Under a 10 L pesticide tank a polyethylene neck points down, 16 mm long, with an M36 × 2 outside thread that ends 5 mm short of the tank, and a 24 mm bore, on a welding flange 2 mm thick. This part closes it, and must come off by hand for rinsing the strainer, a 22 mm thimble with a rim 26 mm across and 2 mm thick that stands up into the neck. Liquid leaves downward through a bought elbow with a G3/8 thread 6.5 mm long, and a 27 × 2.5 mm O-ring is to seal against the neck's end face. Pressure is only the liquid's own head and the pump's suction; a pump stands 35 mm from the neck's axis, and 200 are made a year.

Acetal resists common pesticides, takes clean threads and doesn't seize on polyethylene. At 200 a year, turning from rod beats paying for a mould.

The neck bottoms on the cap's floor, and this sets the seal. The O-ring lies in a recess 2.1 mm deep, so its 2.5 mm cord is squeezed by 16% however hard the cap is turned. The strainer's rim sits inside the ring in the same recess and is shut in by the neck, so it needs no fixing and comes away with the cap.

Below the recess 8.4 mm of floor is left, tapped G3/8 for the elbow's 6.5 mm. The M36 thread engages over 8 mm, and the rim ends 0.5 mm short of the welding flange.

For wet hands the cap is 50 mm across, which still clears the pump by 10 mm, with eight flutes 3.5 mm deep, plunged on the mill. Behind each flute 3.5 mm of wall remains outside the thread.

The model, in build123d:

```python
"""Outlet cap."""

from build123d import *

OUTLET_D = 36
OUTLET_CAP_D, OUTLET_CAP_FLOOR, OUTLET_CAP_H = 50, 10.5, 24
CAP_FLUTES, CAP_FLUTE_D, CAP_FLUTE_DEPTH, CAP_FLUTE_L = 8, 12, 3.5, 17
OUTLET_RING, OUTLET_RING_SEAT = (27, 2.5), 2.1  # O-ring, squeezed by 16% when the neck bottoms in the cap
PORT_D = 16.66
UP = (Align.CENTER, Align.CENTER, Align.MIN)


def grown(points, by):
    """The polygon's corners, anticlockwise, with every side moved out."""
    corners = [Vector(p) for p in points]
    if sum(a.cross(b).Z for a, b in zip(corners, corners[1:] + corners[:1])) < 0:
        corners.reverse()
    normals = [(b - a).normalized().cross(Vector(0, 0, 1)) for a, b in zip(corners, corners[1:] + corners[:1])]
    return [p + (n + m) * (by / (1 + n.dot(m))) for p, n, m in zip(corners, normals, normals[-1:] + normals[:-1])]


def outline(points, radius=0, grow=0, plane=Plane.XY):
    """A polygon, grown all round, with rounded corners."""
    with BuildSketch(plane) as sketch:
        Polygon(*grown(points, grow), align=None)
        if radius:
            fillet(sketch.vertices(), radius)
    return sketch.sketch


def spin(points, mode=Mode.ADD):
    """Revolves a half section (r, z) about the z axis."""
    revolve(outline(points, plane=Plane.XZ), Axis.Z, mode=mode)


r, thread, floor = OUTLET_CAP_D / 2, OUTLET_D / 2, OUTLET_CAP_FLOOR
ring, seat = OUTLET_RING[0] / 2 + OUTLET_RING[1], floor - OUTLET_RING_SEAT
with BuildPart() as cap:
    spin([(PORT_D / 2, 0), (r - 1.5, 0), (r, 1.5), (r, OUTLET_CAP_H - 0.5), (r - 0.5, OUTLET_CAP_H), (thread, OUTLET_CAP_H), (thread, floor + 3),
          (thread + 0.2, floor + 3), (thread + 0.2, floor), (ring, floor), (ring, seat), (PORT_D / 2, seat)])
    with PolarLocations(r - CAP_FLUTE_DEPTH + CAP_FLUTE_D / 2, CAP_FLUTES):
        Cylinder(CAP_FLUTE_D / 2, CAP_FLUTE_L, align=UP, mode=Mode.SUBTRACT)

result = cap.part
```
